The last joint of a robot thumb needs its rigid body. Everything is measured from the tip joint's axis, with the thumb straight.

The segment below ends in a head 15.2 mm wide, with a bronze bush of 3 mm bore at each side; outside that it is 20 mm wide. The tip turns on it from straight to 72° forward. A link drives the tip through a 2 mm cross pin, 4.4 mm in front of the axis and 3.6 mm above it, and pulls with up to 122 N, 3.5 mm to one side of the centre.

A touch module, 9.6 × 14.4 mm at its base and up to 6.1 mm high, faces forward. Its thin lead leaves at the lower end and must reach the joint. A rubber skin about 1.5 mm thick covers the module and is bonded on round it. Reach is to be 30 mm, and the tip presses with 15 N and carries up to 1.8 kg, or 17.7 N, at 25 mm. Indoor use, 500 a year.

The job is a stiff fork that carries a sensor. Loads are small: 122 N from the link and 17.7 N from the carried weight put at most 95 N on the side of the joint nearer the link, or 95/(3 × 2.3) = 14 MPa. Milled and anodised 6061 is plenty.

Two cheeks, 2.3 mm thick and 15.4 mm apart, straddle the head with 0.1 mm each side. Their 2.98 mm holes grip headed pins that turn in the bushes, which leaves the middle of the joint free for the link and the lead. The cross pin is pressed into 1.98 mm holes in both cheeks. A web of about 2 mm joins them at the back.

The front is cut to one sloping flat, about 24 mm long. It falls back by 8.2 mm towards the end, so module and skin together still taper like a thumb. A groove 4.6 mm wide leads the wires from this flat down to the joint.

The model, in build123d:

```python
"""Thumb tip."""

import cmath
import math
from bisect import bisect
from functools import cache
from itertools import accumulate
from build123d import *

PIN = 2
AXLE = 3
TIGHT = -0.02
PIN_SEAT = PIN + TIGHT
HALF = 9
CHEEK = 2.3
TIP_LENGTH = 27
TIP_CRANK = (-4.4, 3.6)
THUMB_TIP_LENGTH = 30
THUMB_HALF = 10
TIP_ROWS = [(-5, 9, -9, 8.7, 4), (5, 9, -9.3, 8.5, 4), (12, 8.8, -9.2, 8.3, 3.3), (18, 8, -6.8, 8.1, 2.8), (23, 6.4, -2.8, 7.8, 2.4), (26, 3.7, 1.2, 7, 2.1), (27, 1.2, 3.6, 5.6, 2)]
CUT, KEEP = Mode.SUBTRACT, Mode.INTERSECT


def outline(*corners):
    """A face through corners (u, v) or (u, v, corner radius)."""
    spots, edges, ends = [complex(*c[:2]) for c in corners], [], []
    flat = lambda p: (p.real, p.imag)
    for k, (corner, p) in enumerate(zip(corners, spots)):
        a, b = ((q - p) / abs(q - p) for q in (spots[k - 1], spots[(k + 1) % len(spots)]))
        radius, half = corner[2] if len(corner) > 2 else 0, abs(cmath.phase(a / b)) / 2
        ends.append([p + way * radius / math.tan(half) for way in (a, b)])
        if radius:
            crown = p + (a + b) / abs(a + b) * radius * (1 / math.sin(half) - 1)
            edges.append(Edge.make_three_point_arc(flat(ends[-1][0]), flat(crown), flat(ends[-1][1])))
    edges += [Edge.make_line(flat(ends[k - 1][1]), flat(ends[k][0])) for k in range(len(ends)) if abs(ends[k - 1][1] - ends[k][0]) > 1e-6]
    return Face(Wire(edges))


def belt(*wheels):
    """A face inside a belt that runs anticlockwise round circles (u, v, radius); a negative radius is a hollow."""
    flat, spans, edges = lambda p: (p.real, p.imag), [], []
    for (u0, v0, r0), (u1, v1, r1) in zip(wheels, wheels[1:] + wheels[:1]):
        a, b = complex(u0, v0), complex(u1, v1)
        way = (b - a) / abs(b - a) * cmath.rect(1, math.asin((r0 - r1) / abs(b - a)))
        spans.append((a - 1j * way * r0, b - 1j * way * r1, way))
    for k, (start, end, _) in enumerate(spans):
        if abs(start - spans[k - 1][1]) > 1e-6:
            edges.append(Edge.make_tangent_arc(flat(spans[k - 1][1]), flat(spans[k - 1][2]), flat(start)))
        edges.append(Edge.make_line(flat(start), flat(end)))
    return Face(Wire(edges))


def block(u0, u1, v0, v1, radius=0):
    return outline((u0, v0, radius), (u1, v0, radius), (u1, v1, radius), (u0, v1, radius))


def disc(u, v, d):
    return Pos(u, v) * Face(Wire.make_circle(d / 2))


def along_x(face, x0, x1, mode=Mode.ADD):
    """Extrudes a face drawn in y and z."""
    return extrude(Plane.YZ.offset(x0) * face, x1 - x0, dir=(1, 0, 0), mode=mode)


def along_y(face, y0, y1, mode=Mode.ADD):
    """Extrudes a face drawn in x and z."""
    return extrude(Plane.XZ.offset(-y0) * face, y1 - y0, dir=(0, 1, 0), mode=mode)


def even(rows, count):
    """Rows at even steps, on curves that pass through the given ones and never overshoot them."""
    steps = [math.hypot(b[0] - a[0], max(abs(v - u) for u, v in zip(a[1:5], b[1:5]))) for a, b in zip(rows, rows[1:])]
    rates = [[(v - u) / h for u, v in zip(a, b)] for a, b, h in zip(rows, rows[1:], steps)]
    slopes = [rates[0], *([2 * p * q / (p + q) if p * q > 0 else 0 for p, q in zip(a, b)] for a, b in zip(rates, rates[1:])), rates[-1]]
    run, out = [0, *accumulate(steps)], []
    for i in range(count):
        k = min(bisect(run, s := i * run[-1] / (count - 1)), len(steps)) - 1
        t, h = (s - run[k]) / steps[k], steps[k]
        out.append([(1 + 2 * t) * (1 - t) ** 2 * a + t * (1 - t) ** 2 * h * p + t * t * (3 - 2 * t) * b + t * t * (t - 1) * h * q
                    for a, b, p, q in zip(rows[k], rows[k + 1], slopes[k], slopes[k + 1])])
    return out


def quarter(a, b, fullness, count, least):
    """Points on a quarter of a full ellipse from (a, 0) to (0, b), closer together where it bends; its radius is nowhere under least."""
    fine = []
    for t in (math.pi / 4 * (1 - math.cos(k * math.pi / 200)) for k in range(201)):
        u, v = abs(math.cos(t)) ** (2 / fullness), math.sin(t) ** (2 / fullness)
        normal = complex(u ** (fullness - 1) / (a - least), v ** (fullness - 1) / (b - least))
        fine.append(complex((a - least) * u, (b - least) * v) + least * normal / abs(normal))
    chords = [q - p for p, q in zip(fine, fine[1:])]
    run = [0, *accumulate(abs(c) + a / 12 * abs(cmath.phase(c / before)) for before, c in zip([1j] + chords, chords))]
    spots = [(bisect(run, s := run[-1] * k / count) - 1, s) for k in range(count)]
    return [fine[i] + chords[i] * (s - run[i]) / (run[i + 1] - run[i]) for i, s in spots] + fine[-1:]


def skin(rows, grown=0.0, rings=16, points=6, least=0, past=0, lift=lambda x, z: 0):
    """A smooth solid along z through rows (z, left, right, front, back, widest y, fullness of front and back), grown along its normals.
    past: how far its ends run on along z."""
    grid = []
    for z, left, right, front, back, widest, full_front, full_back in even(rows, rings):
        half, centre = (right - left) / 2, complex((right + left) / 2, widest)
        side = [p.conjugate() for p in quarter(half, widest - front, full_front, points, least)][:0:-1] + quarter(half, back - widest, full_back, points, least)
        ring = [centre + p for p in side + [-p.conjugate() for p in side[-2:0:-1]]]
        grid.append([Vector(p.real, p.imag, z + lift(p.real, z)) for p in ring[2 * points:] + ring[:2 * points]])
    wires = []
    for i, ring in enumerate(grid):
        rises = [b - a for a, b in zip(grid[max(i - 1, 0)], grid[min(i + 1, rings - 1)])]
        moved = [p + (ring[(k + 1) % len(ring)] - ring[k - 1]).cross(rises[k]).normalized() * grown for k, p in enumerate(ring)]
        if i in (0, rings - 1):
            moved = [Vector(p.X, p.Y, moved[0].Z + (past if i else -past)) for p in moved]
        wires.append(Wire([Edge.make_spline(moved, periodic=True, parameters=list(range(len(moved) + 1)))]))
    return Solid.make_loft(wires)


@cache
def tip_skin(half, length, grown=0.0):
    stretched = lambda z: z if z < 6 else z + (length - TIP_LENGTH) * (z - 5) / (TIP_LENGTH - 5)
    return skin([(stretched(z), -a * half / HALF, a * half / HALF, front, back, (front + back) / 2, n, n) for z, a, front, back, n in TIP_ROWS], grown, 20, 5)


def cap_line(length):
    """Heel and toe of the flat on which a tip carries its sensor and cap."""
    return complex(-3, 7.8), complex(5.2, length)


def under_cap(length):
    heel, toe = cap_line(length)
    beyond = toe + (toe - heel) * 0.1
    return outline((-15, heel.imag), (heel.real, heel.imag, 2.1), (beyond.real, beyond.imag), (-15, beyond.imag))


half = THUMB_HALF
length = THUMB_TIP_LENGTH

with BuildPart() as tip:
    along_x(belt((0, 0, 3.95), (3.95, 8, 0), (-9.3, 8, 0), (*TIP_CRANK, 2.1)), -12, 12)
    along_x(outline((0, 0.1), (12, 0.1), (12, 35), (-9, 35), (-9, 8)), -12, 12)
    add(tip_skin(half, length), mode=KEEP)
    along_x(under_cap(length), -12, 12, CUT)
    along_y(block(CHEEK - half, half - CHEEK, -10, 8.4, 2.1), -12, 6.6, CUT)
    along_y(block(0, 4.6, 0, length - 13, 2.1), -12, 5.5, CUT)  # way for the sensor's lead
    along_x(disc(0, 0, AXLE + TIGHT), -12, 12, CUT)
    along_x(disc(*TIP_CRANK, PIN_SEAT), -12, 12, CUT)

result = tip.part
```
